Along the upper edge of a cabinet door opening runs a strip that the door shuts against and its locks catch behind. Datum: middle of that edge, on the wall's outer face; x along it, y down into the opening, depth inward.

- The wall is 1.5 mm thick; the strip is welded behind it.
- The door's folded rim must land at depth 18.5. It is 1.2 mm thick, and its outer side lies at y = 1.5.
- Lock cams sweep behind, front face at depth 22.3, tip at y = 6; each may pull with 100 N.
- Two M4 studs for stay ropes at x = ±472, y = 10, about 15 N each.
- On one door in three, a safety switch takes two M3 screws at x = 379 and 401, y = 12.
- The shortest opening is 990 long.
- Yearly need: 600.

Sharp-cornered 20 x 20 x 3 mm S235 angle, with a root radius of 1.5 mm at most, fits these depths without any forming. Common rolled angle won't do: its root radius of 3.5 mm would hold the rim up to 0.6 mm off its seat, and leave the cam as little as 0.2 mm. One leg is welded against the wall's inner face at depth 1.5 and reaches back to 21.5. The other leg hangs down from there, so its front lies at 18.5, where the rim lands, and its back clears the cam by 0.8 mm.

The hanging leg reaches y = 17 and so overlaps the cam's tip by 11 mm. A 100 N pull there bends it with about 20 MPa.

The bar is sawn to 970 mm, which leaves 10 mm at each end of the shortest opening. Two 4 mm holes take the pressed studs, and two tapped M3 holes take the switch. All lie in the hanging leg, so one drill jig does them from one side. Doors without a switch use the same piece and leave its threads empty.

CAD program (CadQuery, mm):

```python
"""Long door keeper.

The origin lies at the brief's y = -3 and depth 21.5. Here y also points down into the opening,
but z points outward, and x runs against the brief's x.
"""

import cadquery as cq

KEEPER = 20
KEEPER_T = 3
LONG_KEEPER_L = 970
GUARD_SCREWS = [(-11, 19), (11, 19)]
GUARD_DROP = 31
GUARD_X = 390
KEEPER_STUD = 13
SIDES = (-1, 1)


def keeper_studs(length):
    return [(s * (length / 2 - KEEPER_STUD), KEEPER_STUD) for s in SIDES]


length = LONG_KEEPER_L

keeper = (
    cq.Workplane("YZ")
    .polyline([
        (0, 0),
        (KEEPER, 0),
        (KEEPER, KEEPER_T),
        (KEEPER_T, KEEPER_T),
        (KEEPER_T, KEEPER),
        (0, KEEPER),
    ])
    .close()
    .extrude(length / 2, both=True)
    .copyWorkplane(cq.Workplane("XY"))
    .pushPoints(keeper_studs(length))
    .circle(4 / 2)
    .cutBlind(KEEPER_T)
    .copyWorkplane(cq.Workplane("XY"))
    .pushPoints([(-GUARD_X - x, KEEPER_T + GUARD_DROP - y) for x, y in GUARD_SCREWS])  # for a guard's switch
    .circle(3 / 2)
    .cutBlind(KEEPER_T)
)

result = keeper
```
